In a 50 A connector, each copper contact must be pressed toward its partner and kept from being pulled out backward. Depths count from the connector's face, heights from the pole's axis. The contact's blade is 6.8 mm wide with its top at height 2.2; a hook 0.8 mm high has its rear face at depth 5.5. Behind the blade comes a 7.8 mm barrel, from 23.2 to 38 mm deep. The contact slides in 0.74 mm high, as the nose under its blade rides over a plastic barrier 20 to 23 mm deep, and then drops. A partner lifts the blade 0.4 mm at rest and 0.8 mm as the two noses pass. The spring is pushed in from the rear into a plastic groove 12.4 mm wide and 0.7 mm high, with its floor at height 4.1, running from depth 25.5 to the rear at 48; ahead of it the channel is 9.2 mm wide. It must give about 15 N at rest and 21 N as two contacts pass, and a thin tool must be able to lift it to free the contact. We need 40,000 a year.

One strip does both jobs: its tip presses the blade and drops behind the hook. Stainless 301 in spring temper, 0.7 mm thick, suits the groove and resists damp; at 40,000 a year a progressive die cuts and bends it.

The root is 12.4 x 18.5 mm, with three 0.3 mm barbs on each edge that bite into the plastic. Its rear is forked, 5.6 mm wide and 10 mm deep, to let the barrel in.

From the bend the free leaf slopes down 7.0°, from height 4.1 to 1.8, which is 0.4 mm below the top of an unmated blade. Once it lies on the blade, it ends 0.2 mm behind the hook. It is 8.8 mm wide, 1 mm more than the blade on each side, so a tool beside the contact can lift it.

The lever from root to tip is 19.8 mm, so the leaf gives 190,000 x 8.8 x 0.7³ / (4 x 19.8³) = 18.5 N per mm. A leaf that just touches an unmated blade gives only 0.4 x 18.5 = 7 N at rest, so this one is bent until its free tip lies 0.4 mm lower. That gives 0.8 x 18.5 = 15 N at rest and 1.2 x 18.5 = 22 N as two contacts pass. At 22 N the stress is 22 x 19.8 / (8.8 x 0.7² / 6) = 610 MPa, well within spring-temper strip.

Pushing the contact in bends the leaf harder. As the nose leaves the barrier, the hook lifts the leaf 0.42 mm only 7.4 mm from the root: 3 x 190,000 x 0.7 x 0.42 / (2 x 7.4²) = 1,530 MPa if the root doesn't give at all, which is at the limit of such strip. On the first springs, measure the force again after a contact has gone in, and make up any loss by bending the leaf further down.

The part in build123d (millimetres):

```python
"""Leaf spring, drawn free, with its tip lower than the top of an unmated blade.

x runs from the bend, 24.5 mm deep, toward the connector's face; z runs up from the groove's floor, 4.1 mm above the pole's axis.
"""

from math import atan2, degrees, hypot
from build123d import *

PLAY = 0.2
CHANNEL_H = 4.5
TUNNEL_W = 11.4
BLADE_T = 2.2
CATCH = 5.5
BARREL_D = 7.8
LEAF_T, LEAF_W, LEAF_BEND, LEAF_END, LEAF_R = 0.7, 8.8, 24.5, 44, 3  # wider than the blade, so that a tool can lift it
ROOT_W, ROOT_L, FORK, BARB, BARB_PITCH, BARBS = 12.4, 18.5, (5.6, 10), 0.3, 2.5, 3
PRELOAD = 0.4  # how far an unmated blade lifts the leaf's tip
LEAF_Y = BARREL_D / 2 + PLAY
LEAF_ANGLE = degrees(atan2(LEAF_Y - BLADE_T + PRELOAD, LEAF_BEND - CATCH - PLAY))
LEAF_L = hypot(LEAF_Y - BLADE_T, LEAF_BEND - CATCH - PLAY)


def leaf_edge(length):
    """One edge of the leaf spring, from the fork that lets the barrel in, past the barbs to its tip; x counts from the bend."""
    back, side = LEAF_BEND - LEAF_END, ROOT_W / 2
    fork = [(back + FORK[1], FORK[0] / 4), (back + FORK[1] - FORK[0] / 4, FORK[0] / 2), (back, FORK[0] / 2), (back, side)]
    barbs = [(back + ROOT_L - n * BARB_PITCH, side + y) for n in range(BARBS, 0, -1) for y in (0, BARB)]
    return [*fork, *barbs, (back + ROOT_L, side), (back + ROOT_L, LEAF_W / 2), (length, LEAF_W / 2)]


with BuildPart() as leaf:
    with BuildSketch(Plane.XZ):
        with BuildLine():
            tip = Vector(LEAF_L, 0).rotate(Axis.Z, -LEAF_ANGLE)
            FilletPolyline((LEAF_BEND - LEAF_END, 0), (0, 0), tip, radius=LEAF_R)
            offset(amount=LEAF_T, side=Side.LEFT)
        make_face()
    extrude(amount=TUNNEL_W, both=True)
    with BuildSketch():
        edge = leaf_edge(LEAF_L + 1)
        Polygon(*[(x, -y) for x, y in edge], *edge[::-1], align=None)
    extrude(amount=CHANNEL_H, both=True, mode=Mode.INTERSECT)

result = leaf.part
```
